This plate links knee and hip on the driven side of a humanoid robot's thigh. We need ten a year.

Seen on the outer face, with the knee's axis at (0, 0) and the hip's at (0, 245):
- Each joint's drive ends in a flat output 46 mm across, with a 16 mm pilot 3 high and six M4 threads on a 38 mm circle, the first on the x axis.
- Spacers to the opposite plate, 16 mm across with M5 threads, meet the inner face at (0, 88) and (0, 148).
- A cover is screwed on from outside with M4 at (−15, 60) and (−19, 172).
- A cable clip's M3 screw enters the inner face at (−18, 118).
- Around the knee, another cover turns only 1 mm outside this plate.
- Each joint passes up to 64 N m.

With 1 mm of room at the knee, no screw head may stand out, so the holes for drives and spacers are countersunk. That needs some thickness, and 5 mm of 6061-T6 gives it.

The outline is a 54 mm strip with round ends, cut by laser. The pilot holes are then reamed and the other holes made on the mill, since they set the distance between the joints.

Three windows, 24 wide, take out about 28 g. They stop more than 8 mm short of the countersinks round each joint and leave solid lands for the spacers. Beside the middle window, two strips of 15 mm remain, one of them with the clip's hole: 64,000 × 29 / 54,400 = 34 MPa in bending, far below what the alloy bears. Each M4 screw passes 64 / (6 × 0.019) = 560 N.

The cover and clip screws go into threads in the plate itself.

CAD program (CadQuery, mm):

```python
"""Thigh drive plate."""

import cadquery as cq

THIGH = 245
EDGE = 0.4  # lead-in of reamed holes
CLEARANCE = {4: 4.5, 5: 5.5}
SUNK_HEAD = 2.24  # ISO 10642, in diameters
PLATE_T, PLATE_R = 5, 27  # metal plates under the covers
THIGH_SCREWS = [(15, 60), (19, 172)]
THIGH_SPACERS = [88, 148]
LINK_CLIP = (18, 118)  # screw of a cable clip, on the shin's idler plate and the thigh's drive plate
HUB_PCD = 38
HUB_PILOT = 16
THIGH_WINDOWS = [(40, 22), (118, 36), (198, 36)]


def passages(points, screw):
    """Clearance holes for that screw, countersunk."""
    return points.cskHole(CLEARANCE[screw], round(SUNK_HEAD * screw + 0.04, 1), 90)


# plate with the reamed pilots of both hubs
plate = (
    cq.Workplane("XY")
    .center(0, THIGH / 2)
    .slot2D(THIGH + 2 * PLATE_R, 2 * PLATE_R, 90)
    .extrude(PLATE_T)
    .faces(">Z")
    .workplane(origin=(0, 0, 0))
    .pushPoints([(0, 0), (0, THIGH)])
    .hole(HUB_PILOT)
    .faces("<Z")
    .edges(cq.selectors.RadiusNthSelector(0))
    .chamfer(EDGE)
)

for middle, long in THIGH_WINDOWS:
    window = cq.Workplane("XY").center(0, middle).rect(24, long).extrude(PLATE_T).edges("|Z").fillet(8)
    plate = plate.cut(window)

# hub screws
for z in (0, THIGH):
    plate = passages(plate.faces(">Z").workplane(origin=(0, z, 0)).polarArray(HUB_PCD / 2, 0, 360, 6), 4)

plate = passages(plate.faces(">Z").workplane(origin=(0, 0, 0)).pushPoints([(0, z) for z in THIGH_SPACERS]), 5)

# The plate lies flat with its outer face up, so it shows the link's x reversed.
plate = (
    plate.faces(">Z")
    .workplane(origin=(0, 0, 0))
    .pushPoints([(-x, z) for x, z in THIGH_SCREWS])
    .hole(4)
    .faces(">Z")
    .workplane(origin=(0, 0, 0))
    .pushPoints([(-LINK_CLIP[0], LINK_CLIP[1])])
    .hole(3)
)

result = plate
```
